Needed: 40,000 gears a year that run free on the output shaft of a palm-size gearbox and carry the drive between two nylon gears on a parallel pin 11.25 mm away. With heights from the motor's axis, the shaft is acetal and widens from 5.55 mm at −1.5 to 5.7 mm at 5.7 mm, between a fixed collar at −1.7 mm and a gear at 5.8 mm; the driving pinion, 9 teeth of module 0.5 with a profile shift of +0.3, spans −3.35 to 1.2 mm above crown teeth that end at −2.05 mm, and the driven wheel, 27 teeth of module 0.5, spans 3.5 to 5.4 mm. This stage must slow the drive 4 times and the next 1.5 times, with up to 0.02 N·m at about 590 rpm, greased, inside walls 9.9 mm from the shaft's axis.

The ratios settle the teeth: 36 against the 9-tooth pinion, and 18 against the 27-tooth wheel. Both pairs give 11.25 mm at module 0.5. I mould the two wheels as one piece in acetal, because both mating gears are nylon.

The large wheel lies from −1.6 to 0.6 mm, which clears the crown teeth by 0.45 mm. It is 18.7 mm across, inside the walls. The small wheel runs on up to 5.7 mm, past its partner, so that collar and output gear hold the whole piece with 0.2 mm of end play.

The bore tapers with the shaft and keeps 0.14 mm of play along its length. At its wide end 0.95 mm of wall remains under the small teeth. The tooth force there is 0.02/0.0045 = 4.4 N on 1.9 mm, about 15 MPa with a form factor of 0.3.

Acetal on an acetal shaft is not the best bearing pair, so the bore depends on its grease. The gate is sunk in the web, outside the collar.

The part in build123d (millimetres):

```python
"""Idler gear."""

import math
from build123d import *

DRAFT = 0.6
CASE_DEPTH = 8.7
SHAFT_D = 5.4
SHAFT_DRAFT = 0.6
MODULE = 0.5
BACKLASH = 0.08
TIP_RELIEF = 0.04
IDLER_WHEEL, IDLER_PINION = (36, -0.3, -1.6, 0.6), (18, 0, 0.6, 5.7)
DIMPLE_D, DIMPLE_H, GATE_D = 2.2, 0.4, 0.9  # a gear's gate lies sunk in its web, off the faces that run
IDLER_GATE = 6.3
UP = (Align.CENTER, Align.CENTER, Align.MIN)
CUT = Mode.SUBTRACT


def boss(x, y, d, z0, z1, mode=Mode.ADD, draft=DRAFT):
    """A drafted round boss or cored hole, d across at z0."""
    radii = [d / 2, d / 2 - abs(z1 - z0) * math.tan(math.radians(draft))]
    with Locations((x, y, min(z0, z1))):
        Cone(*(radii if z1 > z0 else radii[::-1]), abs(z1 - z0), align=UP, mode=mode)


def rod(x, y, d, z0, z1, mode=Mode.ADD):
    """A plain round pin or hole."""
    with Locations((x, y, min(z0, z1))):
        Cylinder(d / 2, abs(z1 - z0), align=UP, mode=mode)


def lead_in(x, y, d, z, way, size=0.3):
    """Chamfers the mouth at z of a hole that runs on toward way (1 up, -1 down)."""
    boss(x, y, d + 2 * size + 0.2, z - way * 0.1, z + way * (size + 0.1), CUT, 45)


def gate_dimple(x, z):
    """A recess in a gear's underside at z, with the stub of its pin gate."""
    boss(x, 0, DIMPLE_D, z, z + DIMPLE_H, CUT, 15)
    rod(x, 0, GATE_D, z + DIMPLE_H, z + 0.1)


def polar(r, angle):
    return r * math.cos(angle), r * math.sin(angle)


def spur(teeth, shift, z0, z1, gap_at=None, module=MODULE):
    """Adds a 20 degree involute wheel. A tooth lies on +x, or a gap at the angle gap_at."""
    alpha, pitch = math.radians(20), module * teeth / 2
    base, root = pitch * math.cos(alpha), pitch - module * (1.25 - shift)
    tip = pitch + module * (1 + shift) - (TIP_RELIEF if teeth < 10 else 0)  # the small pinions would come to a point
    involute = lambda a: math.tan(a) - a
    thickness = module * (math.pi / 2 + 2 * shift * math.tan(alpha)) - BACKLASH / 2
    half = lambda r: thickness / (2 * pitch) + involute(alpha) - involute(math.acos(base / max(r, base)))
    start = max(root, base)
    radii = (start, 0.55 * start + 0.45 * tip, tip)
    with BuildSketch() as tooth:
        with BuildLine():
            for side in (-1, 1):
                ThreePointArc(*[polar(r, side * half(r)) for r in radii])
                Line(polar(start, side * half(start)), polar(root - 0.3, side * half(start)))
            ThreePointArc(polar(tip, -half(tip)), (tip, 0), polar(tip, half(tip)))
            Line(polar(root - 0.3, -half(start)), polar(root - 0.3, half(start)))
        make_face()
    with BuildSketch(Plane.XY.offset(z0)) as wheel:
        Circle(root)
        with PolarLocations(0, teeth, 0 if gap_at is None else gap_at + 180 / teeth):
            add(tooth.sketch)
    extrude(wheel.sketch, z1 - z0, dir=(0, 0, 1))


def journal(z, d=SHAFT_D):
    """Diameter of the output shaft's drafted inner half: it carries the idler, and its thinner end runs in the case."""
    return d + 2 * (z + CASE_DEPTH) * math.tan(math.radians(SHAFT_DRAFT))


with BuildPart() as gear:
    spur(*IDLER_WHEEL)
    spur(*IDLER_PINION)
    bore = journal(IDLER_PINION[3]) + 0.14
    boss(0, 0, bore, IDLER_PINION[3], IDLER_WHEEL[2], CUT, SHAFT_DRAFT)
    lead_in(0, 0, bore, IDLER_PINION[3], -1, 0.15)
    gate_dimple(IDLER_GATE, IDLER_WHEEL[2])

result = gear.part
```
